On a lift carriage, a toothed belt 30 mm wide must be held by its back against a solid piece, while a separate tapped clamp plate presses on its teeth. Distances run outward from the inner face of the carriage's 12 mm side plate. The belt lies from 38.5 to 68.5 mm, in a column channel that begins at 15.5 and ends at 71.5, with no room for screws beside the belt. The clamp takes four M10 screws at −29.5 and −9.5 mm, 32 mm above and below the middle. The side plate has a window 136 mm high, with 20 mm of depth behind the belt. The belt pulls with up to 1.95 kN. For service, an M10 screw along the piece must slide out into the column and bear 600 N. 600 a year.

Screws can't stand beside the belt in the channel, so the anchor is a bar that runs through the side plate. Its outer end backs the belt, and its inner end carries the clamp's screws where a key reaches them. Bar of 20 mm fills the depth behind the belt. The piece is 108 mm long and 130 mm high, which leaves 3 mm to the channel's floor and 3 mm in the window above and below. It is S235, because it is welded to the side plate.

Four plain 11 mm holes take the clamp's screws. The service screw lies lengthwise between the two rows, in the middle of the 20 mm. Its thread is only 20 mm long, at the inner end, and the rest is bored to 10.5 mm. The screw therefore turns easily and is still guided close to the column, where it bears the load. The anchor is sawn from flat bar, then drilled and tapped in a jig.

CAD program (CadQuery, mm):

```python
"""Belt anchor. Takes both ends of a lift belt, and reaches in through the side plate to where the clamp's screws can be turned. For work under the fork,
the lock screw in it is run out into the column. x = 0 lies on the belt's back. y counts outward from the carriage's middle, and the side plate's inner face is at y = 291.5."""

import cadquery as cq

SIDES = (-1, 1)

CLEAR = {3: 3.4, 4: 4.5, 5: 5.5, 6: 6.6, 8: 9, 10: 11, 12: 13.5}
LOCK_SCREW = (10, 130)
LOCK_THREAD = 20
LIFT_BELT_W = 30
LIFT_BELT_Y = 345
ANCHOR_L = 130
ANCHOR_T = 20
CLAMP_SCREWS = [(y, s * 32) for y in (262, 282) for s in SIDES]
CLAMP_HEEL = 252

ANCHOR_END = LIFT_BELT_Y + LIFT_BELT_W / 2
CLAMP_Y = (CLAMP_HEEL, ANCHOR_END)

anchor = (
    cq.Workplane("YZ")
    .moveTo(sum(CLAMP_Y) / 2, 0)
    .rect(ANCHOR_END - CLAMP_HEEL, ANCHOR_L)
    .extrude(ANCHOR_T)
    .pushPoints(CLAMP_SCREWS)
    .circle(CLEAR[10] / 2)
    .cutBlind(ANCHOR_T)
)

lock_thread = (
    cq.Workplane("XZ", origin=(ANCHOR_T / 2, CLAMP_HEEL, 0))
    .circle(LOCK_SCREW[0] / 2)
    .extrude(-LOCK_THREAD)
)
lock_clearance = (
    cq.Workplane("XZ", origin=(ANCHOR_T / 2, ANCHOR_END, 0))
    .circle((LOCK_SCREW[0] + 0.5) / 2)
    .extrude(ANCHOR_END - CLAMP_HEEL - LOCK_THREAD)
)

result = anchor.cut(lock_thread).cut(lock_clearance)
```
